- Joins the neck of a vacuum nozzle to its tilting knuckle, and carries the wheel between them.
- Measured from the flat outer face of a Ø12 boss on the neck's right side: neck wall 0 to 7.4 mm, knuckle cheek 7.65 to 11, wheel hub 11.2 to 72.8, knuckle cheek 73 to 76.35, neck wall 76.5 to 79.5, then an open recess to 84.
- Holes: 4.92 mm in the neck, which is plastic; 5.25 mm in knuckle and wheel, which turn. The wheel bears on its middle 12 mm.
- Loads: 100 N on the wheel, or 100 N of pull on the knuckle.
- It must not turn or work out, and nothing may stand out at the far end.
- Household air, sometimes damp.
- One per nozzle, 300,000 a year.

The wheel's load is the worse one. It sits at mid-span, about 36 mm from the support at each side: 50 N × 36 mm less 50 N × 3 mm for the spread over the land is 1,650 Nmm. On 5 mm that is about 135 MPa, easy for drawn steel wire. At 4 mm it would nearly double.

Cold heading from C10C wire makes shank and head in one blow, without waste. The head is 6.6 mm across and 1 mm high and stops on the boss. The shank is 81 mm long, so it passes right through the far wall and ends in the recess, 3 mm inside the outer face.

A knurl under the head bites into the 4.92 mm hole and keeps the axle from turning or creeping out. A plain 5 mm shank would be held only by a squeeze of 0.08 mm, which eases as the plastic creeps. The knurl is rolled on after heading, with 32 straight grooves. It is 5.2 mm across its crests, which sink 0.14 mm into the plastic, and runs from 1 to 7 mm under the head, where it stays within the near wall. Plastic between the crests stops the axle turning. Over the plain first millimetre the hole closes again behind the crests, and that stops the axle creeping out. A 0.6 mm chamfer at the tip leads it through the holes. Blackening gives some protection against rust.

The model, in FreeCAD:

```python
"""Axle."""

import FreeCAD as App
import Part
from FreeCAD import Vector

axle_d = 5
axle_head_d = 6.6
axle_head_h = 1
fork_x = 37.5
boss_h = 4.5
axle_l, axle_point = 2 * fork_x + boss_h + 1.5, 0.6
knurl_d, knurl_from, knurl_to = 5.2, 1, 7  # stays within the neck's near wall
knurl_l = knurl_to - knurl_from
groove_n, groove_r = 32, 0.2

head = Part.makeCylinder(axle_head_d / 2, axle_head_h)
head = head.makeFillet(
    0.4, [e for e in head.Edges if e.CenterOfMass.z > 0.9 * axle_head_h]
)

shank = Part.makeCylinder(axle_d / 2, axle_l, Vector(0, 0, -axle_l))
shank = shank.makeChamfer(
    axle_point, [e for e in shank.Edges if e.CenterOfMass.z < -0.9 * axle_l]
)

knurl = Part.makeCylinder(knurl_d / 2, knurl_l, Vector(0, 0, -knurl_to))
knurl = knurl.makeChamfer(
    0.2, [e for e in knurl.Edges if e.CenterOfMass.z < -knurl_to + 0.1]
)  # leads the crests into the plastic

# 0.2 deep, between the knurl's crests
r = knurl_d / 2
profile = Part.makePolygon(
    [
        Vector(r + groove_r, 0, -knurl_to),
        Vector(r, groove_r, -knurl_to),
        Vector(r - groove_r, 0, -knurl_to),
        Vector(r, -groove_r, -knurl_to),
        Vector(r + groove_r, 0, -knurl_to),
    ]
)
groove = Part.Face(profile).extrude(Vector(0, 0, knurl_l))
grooves = [
    groove.rotated(Vector(0, 0, 0), Vector(0, 0, 1), i * 360 / groove_n)
    for i in range(groove_n)
]

axle = head.fuse([shank, knurl]).removeSplitter().cut(grooves).removeSplitter()

result = axle
Part.show(result)
```
